Each drive unit of a wall-climbing robot tilts on an 18 mm fore-and-aft pin, and this piece joins that pin to the unit's side plate. From the pin's centre, a shaft comes in from inboard with a tongue 26.8 wide along the pin, 28 high and rounded 14 beyond it, which swings 12° one way and 10° the other until the shaft's shoulders meet a flat face 15 inboard; the side plate lies 73 outboard, with four 9 mm holes on a 36 circle at 45° and two 8 mm dowel holes fore and aft on it. The pin runs in two flanged bushes, 20 outside, 12 long with flanges 26 x 1, its ends are covered by sheet keepers with M3 screws 19.5 above and below, and a snagged hose puts 810 N m across it, in grit and salt water; 100 are needed a year.

The moment passes through the pin as a couple, so the bushes belong far apart. A block 51 mm square puts their middles 40 apart, and each takes 20 kN. The bushes go in from inside the socket, where their flanges take the thrust. The pocket is 29 wide, which leaves 27 between flanges for the tongue. It is 38.5 high for the swing, and 29.5 deep from the face that acts as the stop.

Toward the plate the piece is round, so it is turned from 6061, then milled and drilled. The solid 45 mm neck sees 810,000 / 8,946 = 91 MPa, a third of yield. The pocket ends only 0.5 short of it, though, and there the load passes through the neck's circle less the pocket: 810,000 / 5,610 = 144 MPa, half of yield.

Salt water eats bare 6061 where it touches bronze and stainless steel, and this piece touches both. So it is anodised 0.02 thick and sealed, after all cutting. The bush and dowel holes are masked, since the coat would close them by 0.01 to 0.02 and tighten the press. They stay bare, so the bushes and dowels are pressed in with a sealing compound, which is kept out of the bushes' bores; the screws go in with threadlocker, which seals their threads. The shaft's shoulders can wear the coat on the stop face, so that face is greased along with the socket.

The end is 52 across, with four M8 threads 17 deep. The outermost pair of screws takes about 9.4 kN each. Near that end is a collar with two ears, 76 across.

The model, in CadQuery:

```python
"""Knuckle. The pivot is at the origin, its pin along x; z points to the pod."""

from math import radians, tan
import cadquery as cq

POD_X = 365                      # middle of the robot to the middle of a pod
PIVOT_X = 240
PITCH = {3: 0.5, 4: 0.7, 5: 0.8, 6: 1, 8: 1.25, 10: 1.5, 12: 1.75, 16: 2}
DRILL_POINT = 140
LEAD_IN = 0.5
POD_OUT = 52
KNUCKLE_W, KNUCKLE_FACE, KNUCKLE_BACK, KNUCKLE_PCD = 51, 15, 15, 36
KNUCKLE_COLLAR, KNUCKLE_EARS = (58, 53, 59), (76, 14)                                    # diameter, from, to; over both, height
KEEPER_SCREWS = [(0, -19.5), (0, 19.5)]
KNUCKLE_END = POD_X - POD_OUT - PIVOT_X
SOCKET_POCKET, PIVOT_BUSH, DOWEL_D = (29, 38.5, 29.5), (18, 20, 12, 26, 1), 8            # ISO 3547 flanged bush


def level(z):
    return cq.Workplane("XY", origin=(0, 0, z))


def sink(places, steps):
    """Round cutters at the places of a workplane, from (diameter, depth)."""
    tool = (
        cq.Workplane("XZ")
        .polyline([(0, 0), *[(d / 2, -depth) for d, depth in steps]])
        .close()
        .revolve(360, (0, 0, 0), (0, 1, 0))
        .val()
    )
    return places.eachpoint(lambda place: tool.moved(place), True)


def tip(d):
    return d / 2 / tan(radians(DRILL_POINT / 2))


def drill(places, d, depth):
    return sink(places, [(d, 0), (d, depth), (0, depth + tip(d))])


def tap(places, m, depth):
    """A blind thread, drilled three pitches deeper."""
    pitch = PITCH[m]
    core, floor = round(m - pitch, 1), depth + 3 * pitch
    return sink(places, [(m, 0), (m, depth), (core, depth), (core, floor), (0, floor + tip(core))])


KEEPER_FRAMES = [
    cq.Plane(origin=(s * KNUCKLE_W / 2, 0, (KNUCKLE_BACK - KNUCKLE_FACE) / 2), xDir=(0, 0, 1), normal=(s, 0, 0))
    for s in (-1, 1)
]

(collar, low, high), (span, ear), (w, l, depth) = KNUCKLE_COLLAR, KNUCKLE_EARS, SOCKET_POCKET
# Anodised 0.02 thick and sealed, with the bush and dowel holes masked; bushes and dowels go in with sealing compound
block = level(-KNUCKLE_FACE).rect(KNUCKLE_W, KNUCKLE_W).extrude(KNUCKLE_FACE + KNUCKLE_BACK).edges("|Z").fillet(2)
neck = (
    level(KNUCKLE_BACK).circle(45 / 2).extrude(low - KNUCKLE_BACK)
    .union(level(low).circle(52 / 2).extrude(KNUCKLE_END - low).faces(">Z").edges().chamfer(0.5))
)
ears = (
    level(low).circle(collar / 2).extrude(high - low)
    .union(level(low).rect(span, ear).extrude(high - low))
    .intersect(level(low).circle(span / 2).extrude(high - low))
    .edges("|Z")
    .filter(lambda e: abs(e.Center().x) < collar / 2 and abs(e.Center().y) > 1)
    .fillet(6)
)
part = block.union(neck).union(ears)

# The socket for the shaft's tongue, with the cutter's radius in its corners. It is packed with grease.
# The bushes are drawn in from inside it, and their flanges take the traction
part = part.cut(level(-KNUCKLE_FACE).rect(w, l).extrude(depth).edges("|Z").fillet(4.5))
part = (
    part.faces("<Z")
    .edges(cq.selectors.BoxSelector(
        (-w / 2 - 1, -l / 2 - 1, -KNUCKLE_FACE - 1), (w / 2 + 1, l / 2 + 1, -KNUCKLE_FACE + 1)))
    .chamfer(LEAD_IN)
)
part = part.cut(cq.Workplane("YZ").circle(PIVOT_BUSH[1] / 2).extrude(KNUCKLE_W, both=True))
for frame in KEEPER_FRAMES:
    part = part.cut(tap(cq.Workplane(frame).pushPoints(KEEPER_SCREWS), 3, 6))
part = part.cut(tap(level(KNUCKLE_END).polarArray(KNUCKLE_PCD / 2, 45, 360, 4), 8, 17))
part = part.cut(drill(level(KNUCKLE_END).polarArray(KNUCKLE_PCD / 2, 0, 360, 2), DOWEL_D - 0.02, 12))

result = part
```
